- Valve housing and backbone of a suction-driven pool floor cleaner. It leads water from the foot, and dirt stirred up beside it, into two tubes in turn.
- Datum: a line rising at 45° from 40 mm above the floor on the foot's axis; s along it, u across it, downward.
- Tubes: 32 mm outside, 28 mm bore, at u ±22.5, ending at s 113; 6 mm side holes 5.5 mm from their ends.
- Rocking wedge: 4 mm nose radius at s 99.7, faces 29° apart, 62 mm long and 31 mm wide, body 44.4 mm wide, swing 15°; 4 mm stubs reach ±23.1.
- Inlet plate: 78 × 48 mm, top at s 16; two pegs on each side click into the housing at s −1.8, u −25.8 and 28.4.
- Foot: socket 76 × 54 mm, 15.2 to 21.5 mm above the floor, from 35 mm before the foot's axis to 41 mm behind it; its nose wall rises to s 8.9.
- Hoop: 5.8 mm thick clip round the tube ends at s 122, tilted 4°; its barbs hook behind a shoulder at u 34.
- Strap plug: 18.4 × 5.6 mm, 19 mm deep, at u 45 from s 84; a 1 mm barb on each side catches 3.6 mm in.
- Tubes pull 100 N together. Sun, chlorine; 30,000 a year.

The wedge sets the inside. Its 29° plus 15° of swing make a V of 44°, so each seat leans 22° from the tubes' line. A sill at s 45 ends each port 1.3 mm short of the end of the wedge's face, which therefore covers it.

At 30,000 a year, one ASA moulding holds seats, ducts and sockets in line. The mould parts on the plane of the tubes. The chamber's core draws out downward along them, which is why the nose wall is left to the foot.

Each socket is 20 mm deep and 32.1 mm in bore at its bottom. Two tongues, 8 × 1.6 mm, carry 0.7 mm barbs that click into the tube's holes. Each takes 25 N of the pull, and bends to about 1% strain as the tube goes in. The barbs' sides slope, so a twist frees the tube.

A window of 37 × 18 mm in each side takes in the stirred-up dirt. Two lips hold the hoop's clip between them.

The part in CadQuery (millimetres):

```python
"""Head. The origin lies on the floor, on the foot's axis, with z up and the nose toward -x.
The frame TUBES is the brief's datum: its z is s, its x is u."""

import math
import cadquery as cq

TUBE_SLOPE = 45
AXIS_HEIGHT = 40  # where the line between the tubes crosses the foot's axis
TUBE_D, TUBE_WALL, TUBE_PITCH = 32, 2, 45  # 32 x 2 PVC pipe
TUBE_START = 113
SOCKET_BORE = TUBE_D + 0.1  # push-in socket for 32 mm pipe, at its bottom; the draft widens it
LATCH_W, LATCH_T, LATCH_SLIT = 8, 1.6, 1.2  # a springy tongue in each side of each socket
LATCH_TIP, LATCH_ROOT = 4.2, 17  # from the socket's bottom
LATCH_BARB, LATCH_HOLE_D = 0.7, 6  # how deep its barb stands in the tube's hole
BARB_HALF, BARB_LONG, BARB_R, BARB_FLANK, BARB_RAMP = 2.3, 3.2, LATCH_HOLE_D / 2 - 0.1, 40, 22
BARB_CATCH = 3
DRAFT, BORE_DRAFT = 1, 0.5
LEAD_IN = 0.5
SLIP = 0.3  # over a size that slides into a moulded seat
DISC_R = 200
FLANGE_Z = 21.5
HEAD_SEAT = 15.2
TONGUE_X, TONGUE_HALF = (-35, 40.8), (27.2, 26.7)  # the tongue's front and back, and its half width there
MOUTH_X = (-38, 36.5)
HEAD_HALF, HEAD_EDGE_R = 26.8, 6
APEX, APEX_R, SEAT_ANGLE = 120, 7.6, 22
FRONT_X, FRONT_SLOPE, BROW_R = -41, 72, 8
BACK_SLOPE = TUBE_SLOPE + SEAT_ANGLE
LINTEL, LINTEL_REACH = 9, 46  # below this the nose wall belongs to the foot, so that the chamber's core draws along the tubes
ENTRY_WALL, VALVE_WALL, CHEEK_WALL, DUCT_WALL = 2.5, 3.4, 4, 2.8
DUCT_START, DUCT_TAPER = 24, 2
PORT_START = 45  # a sill across each duct keeps its port short, so that the wedge overhangs it
SOCKET_R, SOCKET_TOP, RIM_TAB, WEB_HALF = 19, 133, (6, 1.7, 2), 8
WINDOW_X, WINDOW_Z, WINDOW_RADII = (-28, 9), (22, 40), (5, 9)
SIDE_HOLE_D, CATCH_HOLE, BLEED_HOLE = 4, (-19.5, 57), (-17.5, 68)
CATCH_BOSS = (7, 0.6)  # the ring round the lower hole: across, high
CREASE_AT, CREASE_SPAN, CREASE_SIZE = 10, (-1, 34), (1.2, 0.3)  # the line on each flank behind the window
RIB_T = 3.2
UPPER_FIN, LOWER_FIN = (81, 6, -43, -12, 37, 57), (54.5, 12, -49, -18, 33, 49)
UPPER_SLOT_AT, UPPER_SLOT = (-40.5, 0, 15), (13, 20)  # its place in the tube frame; depth, half width
TAIL_FINS = [(42, 69), (53.5, 82), (65, 95)]  # height over the foot's axis, tip
TAIL_ROOT, TAIL_SLOPE, TAIL_HALF, TAIL_R = 36, -4, 25.5, 20
TAIL_REACH = 54.2  # a land for the gate on the top fin's tip
TAIL_WEB = [(39, FLANGE_Z), (51, FLANGE_Z), (68, 49), (68, 62), (53, 62)]
PIVOT = APEX - APEX_R / math.sin(math.radians(SEAT_ANGLE))
STUB_HOLE_D = 5.2
PLATE_TOP = 16
PLATE_LEDGE = 3.5
PLATE_KEY = (3, 3.6)
REAR_PEG_X = 28.4
HOOP_SEAT = 122
HOOP_TILT = 4
HUB_T = 5.8
HUB_HALF = 30
HUB_CATCH = 34
LIP_R, LIP_T = 22.5, 2.8
COLLAR_PITCH = 9.5
COLLAR_RIB_T = 3.5
STRAP_FOOT, STRAP_SOCKET = (45, 84), 2 * COLLAR_PITCH
TANG_W = 18.4
TANG_T = 5.6
TANG_CATCH = COLLAR_RIB_T
TANG_RAMP = 3.2


def tan(angle):
    return math.tan(math.radians(angle))


def way(slope):
    """The direction in the plane of the tubes that rises at this angle."""
    return cq.Vector(math.cos(math.radians(slope)), 0, math.sin(math.radians(slope)))


def square_to(origin, slope):
    """The plane through origin whose normal rises at this angle."""
    return cq.Plane(origin, way(slope - 90), way(slope))


def side_of(plane):
    """A plane's side view: its x to the right, its normal upward."""
    return cq.Plane(plane.origin, plane.xDir, plane.yDir * -1)


TUBES = square_to((0, 0, AXIS_HEIGHT), TUBE_SLOPE)
HOOP = square_to(TUBES.toWorldCoords((0, 0, HOOP_SEAT)), TUBE_SLOPE + HOOP_TILT)
TUBE_XS = (-TUBE_PITCH / 2, TUBE_PITCH / 2)


def tubes_at(u, s):
    """The tube frame, moved to this place in the plane of the tubes."""
    return cq.Plane(TUBES.toWorldCoords((u, 0, s)), TUBES.xDir, TUBES.zDir)


def below(plane, size=300):
    """All that lies under a plane."""
    return cq.Workplane(plane).rect(2 * size, 2 * size).extrude(-size)


def outline(*points):
    """A polygon whose corners can be rounded."""
    return cq.Sketch().polygon([*points, points[0]])


def turned(points):
    """A solid of revolution about z from (radius, height) points."""
    return cq.Workplane("XZ").polyline(points).close().revolve(360, (0, 0, 0), (0, 1, 0))


def across(points, half, plane="XZ"):
    """A side view, drawn out to both sides with draft."""
    return cq.Workplane(plane).polyline(points).close().extrude(half, both=True, taper=DRAFT)


def widening(plane, wide, high, reach, draft, radius=0):
    """A block that starts on the plane with this size and widens along its way."""
    ends = []
    for s in (0, reach):
        grow = abs(s) * tan(draft)
        end = cq.Sketch().rect(wide + 2 * grow, high + 2 * grow)
        if radius:
            end = end.vertices().fillet(radius + grow)
        ends.append(end.moved(cq.Location((0, 0, s))))
    return cq.Workplane(plane).placeSketch(*ends).loft(ruled=True)


def rib(plan, half, thick):
    """A plate with this outline and half width that thins toward both sides, for draft."""
    plane, reach = plan.plane, half + 1
    edge = thick / 2 - reach * tan(0.6)
    section = (
        cq.Workplane(cq.Plane(plane.origin, plane.yDir, plane.xDir))
        .polyline([(0, thick / 2), (-reach, edge), (-reach, -edge), (0, -thick / 2), (reach, -edge), (reach, edge)])
        .close()
        .extrude(DISC_R, both=True)
    )
    return plan.extrude(thick, both=True).intersect(section)


def latch_slots():
    """What frees the tongue in the +y side of a socket: a slot round three of its sides, and a recess in which it lifts."""
    wide, back = LATCH_W + 2 * LATCH_SLIT, SOCKET_BORE / 2 + LATCH_T
    deep = back - TUBE_D / 2 + 1.2
    recess = widening(cq.Plane.named("XZ", (0, back, LATCH_ROOT / 2)), wide, LATCH_ROOT, back - HUB_HALF, DRAFT)
    slot = (
        cq.Workplane("XZ", origin=(0, back, 0))
        .moveTo(0, LATCH_ROOT / 2)
        .rect(wide, LATCH_ROOT)
        .extrude(deep)
        .moveTo(0, LATCH_TIP + LATCH_ROOT / 2)
        .rect(LATCH_W, LATCH_ROOT)
        .cutBlind(deep)
    )
    return recess.union(slot)


def barb_bar(length):
    """A bar with the barb's section, which slopes to both sides, from the socket's bottom."""
    crest, root, back = TUBE_D / 2 - LATCH_BARB, SOCKET_BORE / 2 + 0.3, SOCKET_BORE / 2 + LATCH_T
    side = [(BARB_HALF - (root - crest) / tan(BARB_FLANK), crest), (BARB_HALF, root), (BARB_HALF, back)]
    return cq.Workplane("XY").polyline(side + [(-x, y) for x, y in reversed(side)]).close().extrude(length)


def latch_barb():
    """The barb on the tongue's tip. Its catch is upright and curved as the tube's hole is, so that a pull can't lift it."""
    ramp = cq.Plane((0, TUBE_D / 2 - LATCH_BARB, LATCH_TIP + 0.5), (1, 0, 0), (0, -1, tan(BARB_RAMP)))
    middle = BARB_CATCH + BARB_R
    catch = (
        cq.Workplane("XZ")
        .moveTo(0, middle)
        .circle(BARB_R)
        .extrude(-SOCKET_R)
        .moveTo(0, middle + LATCH_ROOT / 2)
        .rect(LATCH_W, LATCH_ROOT)
        .extrude(-SOCKET_R)
    )
    return barb_bar(LATCH_TIP + BARB_LONG).intersect(below(ramp)).intersect(catch)


def latch_places(bottom):
    """Both sides of both sockets, whose bottoms lie at this height."""
    return [cq.Location(tubes_at(u, bottom)) * cq.Location((0, 0, 0), (0, 0, 1), side) for u in TUBE_XS for side in (0, 180)]


def flank(y, wall):
    """A side face of the head, or with a wall its inside; the two close in along the tubes."""
    origin = TUBES.toWorldCoords((0, y * (HEAD_HALF - wall), PLATE_TOP))
    return cq.Plane(origin, TUBES.xDir, cq.Vector(0, y, 0) + TUBES.zDir * tan(BORE_DRAFT))


def head_box():
    """The valve housing, solid."""
    tip, shoulder = TUBES.toWorldCoords((0, 0, APEX)), TUBE_SLOPE - SEAT_ANGLE
    base = FLANGE_Z - 1
    toe = FRONT_X + (base - FLANGE_Z) / tan(FRONT_SLOPE)
    run = (tip.z - base - (tip.x - toe) * tan(shoulder)) / (tan(FRONT_SLOPE) - tan(shoulder))
    side = (
        outline((toe, base), (tip.x - (tip.z - base) / tan(BACK_SLOPE), base), (tip.x, tip.z), (toe + run, base + run * tan(FRONT_SLOPE)))
        .vertices(">>Y[-2]")
        .fillet(BROW_R)
        .reset()
        .vertices(">Y")
        .fillet(APEX_R)
    )
    box = cq.Workplane("XZ").placeSketch(side).extrude(HEAD_HALF + 1, both=True, taper=DRAFT)
    for y in (1, -1):
        box = box.intersect(below(flank(y, 0)))
    box = box.faces("<Y or >Y").edges().filter(lambda e: e.Center().z > FLANGE_Z).fillet(HEAD_EDGE_R)
    return box.cut(below(cq.Plane.named("XY", (0, 0, FLANGE_Z))))


def head_tongue():
    """The plug under the head, solid, with a flat end."""
    (front, back), (wide, slim) = TONGUE_X, TONGUE_HALF
    side = [(front, wide), (back - slim * tan(DRAFT), slim)]
    plan = outline(*[(x, -y) for x, y in side], (back, 0), *reversed(side)).vertices(">>X[-2]").fillet(HEAD_EDGE_R + 0.5)
    return cq.Workplane("XY", origin=(0, 0, FLANGE_Z)).placeSketch(plan).extrude(HEAD_SEAT - FLANGE_Z, taper=DRAFT)


def seat_reach(wall, s):
    """How far the inside of shoulder and back lies from the middle, at s along the tubes."""
    return (APEX - s) * tan(SEAT_ANGLE) - wall / way(SEAT_ANGLE).x


def valve_chamber():
    """The V in which the wedge rocks; its round tip is the wedge's notch."""
    start, end = PLATE_TOP - 0.5, seat_reach(ENTRY_WALL, PLATE_TOP) - PLATE_LEDGE
    knee = PLATE_TOP + (seat_reach(VALVE_WALL, PLATE_TOP) - end) / tan(SEAT_ANGLE)
    side = (
        outline((-end, knee), (-end - 0.1, start), (end + 0.1, start), (end, knee), (0, APEX - VALVE_WALL / way(SEAT_ANGLE).z))
        .vertices(">Y")
        .fillet(APEX_R - VALVE_WALL)
    )
    room = cq.Workplane(side_of(TUBES)).placeSketch(side).extrude(HEAD_HALF, both=True)
    for y in (1, -1):
        room = room.intersect(below(flank(y, CHEEK_WALL)))
    room = (
        room.faces("<Y or >Y")
        .edges()
        .filter(lambda e: TUBES.toLocalCoords(e.Center()).z > PLATE_TOP)
        .fillet(HEAD_EDGE_R - CHEEK_WALL)
    )
    # the room before each duct's sill
    r = duct_radius(DUCT_START + 2)
    sill = turned([(0, DUCT_START), (r + 0.15, DUCT_START), (r, PORT_START - DUCT_WALL), (0, PORT_START - DUCT_WALL)])
    for u in TUBE_XS:
        room = room.union(sill.val().moved(cq.Location(tubes_at(u, 0))))
    return room


def entry_room(length=70):
    """The room before the chamber, open along the tubes; the step between the two is the inlet plate's seat."""
    half, radius = HEAD_HALF - ENTRY_WALL, HEAD_EDGE_R - ENTRY_WALL
    room = widening(tubes_at(0, PLATE_TOP), 2 * seat_reach(ENTRY_WALL, PLATE_TOP), 2 * half, -length, 0.75, radius)
    nose = widening(tubes_at(-LINTEL_REACH / 2, LINTEL), LINTEL_REACH, 2 * half + 0.4, PLATE_TOP - LINTEL - length, 0.75)
    # inside the tongue its back wall stands upright
    upright = widening(cq.Plane.named("XY", (MOUTH_X[1] - 10, 0, FLANGE_Z)), 20, 2 * half, HEAD_SEAT - FLANGE_Z - 1, 0.6, radius)
    return room.union(nose).union(upright)


def plate_key():
    """A rib on the head's back wall; it enters a notch in the inlet plate, which so goes in one way only"""
    (thick, deep), end = PLATE_KEY, seat_reach(ENTRY_WALL, PLATE_TOP)
    wide = PLATE_LEDGE + 0.5
    return (
        cq.Workplane(tubes_at(end - PLATE_LEDGE + 0.3 + wide / 2, PLATE_TOP + 0.5))
        .rect(wide, thick)
        .extrude(-deep - 0.5, taper=2)
    )


def duct_radius(s):
    return TUBE_D / 2 - TUBE_WALL - (TUBE_START - s) * tan(DUCT_TAPER)


def duct_room():
    """One duct with its tube socket."""
    mouth = SOCKET_BORE / 2 + (SOCKET_TOP - TUBE_START) * tan(BORE_DRAFT)
    return turned([(0, PORT_START), (duct_radius(PORT_START), PORT_START), (duct_radius(TUBE_START), TUBE_START), (SOCKET_BORE / 2, TUBE_START), (mouth, SOCKET_TOP - LEAD_IN),
                   (mouth + LEAD_IN, SOCKET_TOP), (mouth + LEAD_IN + 0.1, SOCKET_TOP + 5), (0, SOCKET_TOP + 5)])


def upper_slot(length=25):
    """A D-shaped slot between the nose and a fin; it widens about the middle of its area."""
    deep, half = UPPER_SLOT
    grown = 1 + length / 200
    shift = (grown - 1) * 4 * deep / (3 * math.pi)
    return (
        cq.Workplane(square_to(TUBES.toWorldCoords(UPPER_SLOT_AT), TUBE_SLOPE + 90))
        .moveTo(0, half)
        .ellipseArc(deep, half, 90, 270)
        .close()
        .workplane(offset=length)
        .moveTo(shift, grown * half)
        .ellipseArc(grown * deep, grown * half, 90, 270)
        .close()
        .loft(ruled=True)
    )


def nose_fin(height, slope, nose, widest, half, tail):
    # the corner before the tail is rounded from start to end
    corner = cq.Vector(tail - 10, half - 1)
    fore = (cq.Vector(widest, half) - corner).normalized()
    aft = (cq.Vector(tail, HEAD_HALF - 2) - corner).normalized()
    reach = 20 / math.tan(fore.getAngle(aft) / 2)
    start, end = corner + fore * reach, corner + aft * reach
    plan = (
        cq.Workplane(square_to((0, 0, height), 90 + slope))
        .moveTo(widest, half)
        .ellipseArc(widest - nose, half, 90, 270)
        .lineTo(start.x, -start.y)
        .tangentArcPoint((end.x, -end.y), relative=False)
        .lineTo(tail, 2 - HEAD_HALF)
        .lineTo(tail, HEAD_HALF - 2)
        .lineTo(end.x, end.y)
        .tangentArcPoint((start.x, start.y), relative=False)
        .close()
    )
    return rib(plan, half, RIB_T)


def tail_fin(height, tip):
    root = TAIL_ROOT + (height - TAIL_FINS[0][0]) / tan(BACK_SLOPE)
    plan = outline((root, -TAIL_HALF), (tip, -TAIL_HALF), (tip, TAIL_HALF), (root, TAIL_HALF)).vertices(">X").fillet(TAIL_R)
    return rib(cq.Workplane(square_to((0, 0, height), 90 + TAIL_SLOPE)).placeSketch(plan), TAIL_HALF, RIB_T - 0.4)


def tang_slot(start, end):
    """The slot for a tang of the strap, along the tubes, wider toward end."""
    return widening(tubes_at(STRAP_FOOT[0], start), TANG_T + 0.1, TANG_W + 0.1, end - start, BORE_DRAFT)


PEG = TUBES.toLocalCoords(cq.Vector(CATCH_HOLE[0], 0, CATCH_HOLE[1])) - cq.Vector(0, 0, PLATE_TOP)


def side_holes():
    """Windows and small holes through the near wall of the head."""
    x, mouth = STRAP_FOOT
    (left, right), (low, high) = WINDOW_X, WINDOW_Z
    window = (
        outline((left, low), (right, low), (right, high), (left, high))
        .vertices("<X and >Y")
        .fillet(WINDOW_RADII[0])
        .reset()
        .vertices(">X and >Y")
        .fillet(WINDOW_RADII[1])
    )
    wall = HEAD_HALF - 6
    holes = cq.Workplane("XZ", origin=(0, -wall, 0)).placeSketch(window).extrude(8)
    holes = holes.union(
        cq.Workplane("XZ", origin=(0, -wall, 0)).pushPoints([CATCH_HOLE, BLEED_HOLE]).circle(SIDE_HOLE_D / 2).extrude(8)
    )
    # for the inlet plate's rear peg, the wedge's stub and the strap's barb
    for place, diameter in (((REAR_PEG_X, PLATE_TOP + PEG.z), SIDE_HOLE_D), ((0, PIVOT), STUB_HOLE_D)):
        holes = holes.union(
            cq.Workplane(side_of(TUBES)).workplane(offset=HEAD_HALF - 8).moveTo(*place).circle(diameter / 2).extrude(10)
        )
    catch = TANG_RAMP + 0.5
    return holes.union(
        cq.Workplane(side_of(TUBES))
        .workplane(offset=TANG_W / 2 - 1)
        .moveTo(x, mouth - TANG_CATCH - catch / 2)
        .rect(TANG_T + 0.5, catch)
        .extrude(5)
    )


def flank_marks():
    """The ring round the near catch hole, and the line that runs down the flank behind the window."""
    (across_ring, ring), (wide, high) = CATCH_BOSS, CREASE_SIZE
    boss = (
        cq.Workplane(side_of(TUBES))
        .workplane(offset=HEAD_HALF - 0.3)
        .moveTo(PEG.x, PLATE_TOP + PEG.z)
        .circle(across_ring / 2 + 0.3)
        .extrude(ring + 0.45, taper=20)
    )
    crease = (
        cq.Workplane(side_of(TUBES))
        .workplane(offset=HEAD_HALF - 0.3)
        .moveTo(sum(CREASE_SPAN) / 2, CREASE_AT)
        .rect(CREASE_SPAN[1] - CREASE_SPAN[0], wide + 0.4)
        .extrude(high + 0.35, taper=30)
    )
    return boss.union(crease)


x, mouth = STRAP_FOOT
# housing, and the fins that run round its nose
head = (
    nose_fin(*LOWER_FIN)
    .union(nose_fin(*UPPER_FIN).cut(upper_slot()))
    .union(head_box())
    .union(head_tongue())
    .union(flank_marks().mirror("XZ", union=True))
)
# fins and web at the back
for fin in TAIL_FINS:
    head = head.union(tail_fin(*fin))
head = head.union(across(TAIL_WEB, RIB_T / 2 - 0.2))
# ducts, sockets and the web between them
step = TUBE_START - DUCT_WALL
duct = turned([(0, DUCT_START), (duct_radius(DUCT_START) + DUCT_WALL, DUCT_START), (duct_radius(step) + DUCT_WALL, step - 2), (SOCKET_R, step), (SOCKET_R, SOCKET_TOP), (0, SOCKET_TOP)])
for u in TUBE_XS:
    head = head.union(duct.val().moved(cq.Location(tubes_at(u, 0))))
head = head.union(across([(-WEB_HALF, PIVOT), (WEB_HALF, PIVOT), (WEB_HALF, SOCKET_TOP - 2), (-WEB_HALF, SOCKET_TOP - 2)], RIB_T / 2, side_of(TUBES)))
# the tabs on the rims show where the tubes' holes belong
head = head.union(
    cq.Workplane(tubes_at(0, SOCKET_TOP))
    .rarray(TUBE_PITCH, 2 * SOCKET_R - RIM_TAB[1] - 0.7, 2, 2)
    .rect(*RIM_TAB[:2])
    .extrude(RIM_TAB[2], taper=5)
)
# two lips hold the hoop's hub between them
for side in (1, -1):
    lip = (
        cq.Workplane(HOOP)
        .workplane(offset=side * (HUB_T + LIP_T + SLIP) / 2)
        .moveTo(-2, 0)
        .slot2D(TUBE_PITCH - 4 + 2 * LIP_R, 2 * LIP_R)
    )
    head = head.union(rib(lip, LIP_R, LIP_T))
head = head.union(across([(u, z * (HUB_T + LIP_T) / 2) for u, z in ((TUBE_XS[1], -1), (HUB_CATCH, -1), (HUB_CATCH, 1), (TUBE_XS[1], 1))], SOCKET_R + 0.05, side_of(HOOP)))
# socket for the strap's lower tang
wall, floor = TANG_T / 2 + ENTRY_WALL + 0.3, mouth - STRAP_SOCKET
for start, end, half in ((x - wall, x + wall, TANG_W / 2 + DUCT_WALL), (x - 10, x - 4, 1.4)):
    head = head.union(across([(start, floor - 2), (end, floor - 2), (end, mouth), (start, mouth)], half, side_of(TUBES)))
head = head.intersect(below(square_to(TUBES.toWorldCoords((TAIL_REACH, 0, 0)), TUBE_SLOPE - 90)))
head = head.cut(tang_slot(floor, mouth + 1))
# the water's way
head = head.cut(valve_chamber()).cut(entry_room()).union(plate_key())
room = duct_room()
for u in TUBE_XS:
    head = head.cut(room.val().moved(cq.Location(tubes_at(u, 0))))
slots, barb = latch_slots(), latch_barb()
for place in latch_places(TUBE_START):
    head = head.cut(slots.val().moved(place)).union(barb.val().moved(place))
head = head.cut(side_holes().mirror("XZ", union=True))

result = head
```
